A stop block is clamped to a slotted aluminium web by one M3 screw. The piece wanted goes between the screw's head and the web, and protects the web.

Measured from the ring's axis:
- the slot is 3.3 wide, its middle at radius 7.75, and the screw may stand anywhere along it;
- the web runs in to radius 4.55, and a turning hub of radius 4.2 passes through it;
- a wall surrounds the web at radius 10.7;
- a second such clamp may come as near as 85°, centre to centre.

The screw's head is 5.5 across and is tightened to 1.1 N·m. From the web to the cover's plane there are 4.5 mm, of which the head takes 3. Two go in each actuator, 40,000 a year.

At 1.1 N·m an M3 screw pulls with about 1.1 / (0.2 × 0.003) = 1,800 N. Its bare head would overlap the slot by 1.1 mm on each side, some 7 mm² in all. That is about 270 MPa, and soft aluminium would dent.

A steel plate spreads the load along both rails. I make it a piece of a ring, 62° wide, from radius 4.6 to 10.6. That covers about three times the area, clears the hub by 0.4 and leaves room for its neighbour. The outer edge follows the wall with 0.1 of play, so the plate cannot turn with the screw.

It is 1.2 thick, which keeps the head 0.3 below the cover. The head still reaches over both rails, so the plate is mainly squeezed and hardly bent, and mild DC01 is enough. I pierce and blank it from strip, with a 3.2 hole and R0.8 corners, then zinc-plate it.

The model, in FreeCAD:

```python
"""Block retainer."""

import math

import FreeCAD as App
import Part
from FreeCAD import Vector

M3_CLEAR = 3.2
RING_RECESS_R = 10.7
SLOT_R = 7.75
LEVER_HUB_R = 4.2
BLOCK_IN = LEVER_HUB_R + 0.4
BLOCK_ANGLE = 30
BLOCK_PLATE_IN, BLOCK_PLATE_OUT, BLOCK_PLATE_T = BLOCK_IN, RING_RECESS_R - 0.1, 1.2


def polar(radius, angle):
    return Vector(radius * math.cos(math.radians(angle)), radius * math.sin(math.radians(angle)), 0)


def sector(inner, outer, half_angle, corner, thickness):
    """A piece of a ring about +x, with round corners."""
    a, b = polar(inner, -half_angle), polar(outer, -half_angle)
    c, d = polar(outer, half_angle), polar(inner, half_angle)
    outline = Part.Wire([
        Part.LineSegment(a, b).toShape(),
        Part.Arc(b, Vector(outer, 0, 0), c).toShape(),
        Part.LineSegment(c, d).toShape(),
        Part.Arc(d, Vector(inner, 0, 0), a).toShape(),
    ])
    solid = Part.Face(outline).extrude(Vector(0, 0, thickness))
    upright = [e for e in solid.Edges if e.BoundBox.ZLength > thickness / 2]
    return solid.makeFillet(corner, upright)


plate = sector(BLOCK_PLATE_IN, BLOCK_PLATE_OUT, BLOCK_ANGLE + 1, 0.8, BLOCK_PLATE_T)
hole = Part.makeCylinder(M3_CLEAR / 2, BLOCK_PLATE_T + 2, Vector(SLOT_R, 0, -1))

result = plate.cut(hole)
Part.show(result)
```
